- Quietens the exhaust of four air jets in a closed metal pocket.
- Pocket: oval, 91.5 x 18 mm with full-radius ends; 46 mm long inside.
- An 11.9 mm tube runs through its centre lengthways and is the datum.
- Jets enter at one end from 12 mm mouths at ±16.5 and ±37.5 mm.
- Air leaves at the other end through two slots, 33 x 10 mm, centred at ±26.5 mm. No jet should see a slot directly.
- Flow: 1,400 l/min in all; back pressure costs suction, so the air should stay below about 50 m/s.
- Air may carry some oil and water.
- Nothing else holds the piece in place.
- 300 needed a year.

To hide the slots without choking the flow, the foam stands across the jets and the air goes round it. Two splitters, 10 mm thick like the slots are high, reach 44 mm to each side. They leave slits of 4 mm above and below, about 560 mm² in all, so 1,400 l/min passes at some 42 m/s.

The splitters are 32 mm long and stop 7 mm short of each end. The jets can spread there before the slits, and the air can gather again before the slots.

A core 17.8 mm square fits the pocket's height with 0.1 mm to spare on each side. It is 46 mm long and drilled 12 mm for the tube, so tube and pocket hold the block without glue.

Firm open-cell polyurethane foam absorbs sound and keeps its shape in the stream. It is milled from a sawn block; the 4.5 mm radii at the splitters' roots suit a 9 mm cutter.

The part in CadQuery (millimetres):

```python
"""Silencer block. A core round the feed tube, with a splitter to each side. The jets strike the splitters and leave through the slits above and below them."""

import cadquery as cq

PILOT_H = 2
SILENCER_H = 18
SILENCER_DEPTH = 48
SPLITTER_W, SPLITTER_T, SPLITTER_R, PLENUM_L, CORE_PLAY = 88, 10, 4.5, 7, 0.1
FEED_D = 12
CORE_W, CORE_L = SILENCER_H - 2 * CORE_PLAY, SILENCER_DEPTH - PILOT_H

middle = cq.Workplane("XY", origin=(0, 0, CORE_L / 2))

block = (
    middle.box(CORE_W, SPLITTER_T, CORE_L)
    .union(middle.box(SPLITTER_W, SPLITTER_T, CORE_L - 2 * PLENUM_L))
    .edges("|Y")
    .edges(cq.selectors.BoxSelector((-CORE_W, -SPLITTER_T, 1), (CORE_W, SPLITTER_T, CORE_L - 1)))
    .fillet(SPLITTER_R)
    .union(middle.box(CORE_W, CORE_W, CORE_L))
    .cut(cq.Workplane("XY").circle(FEED_D / 2).extrude(CORE_L))
)

result = block
```
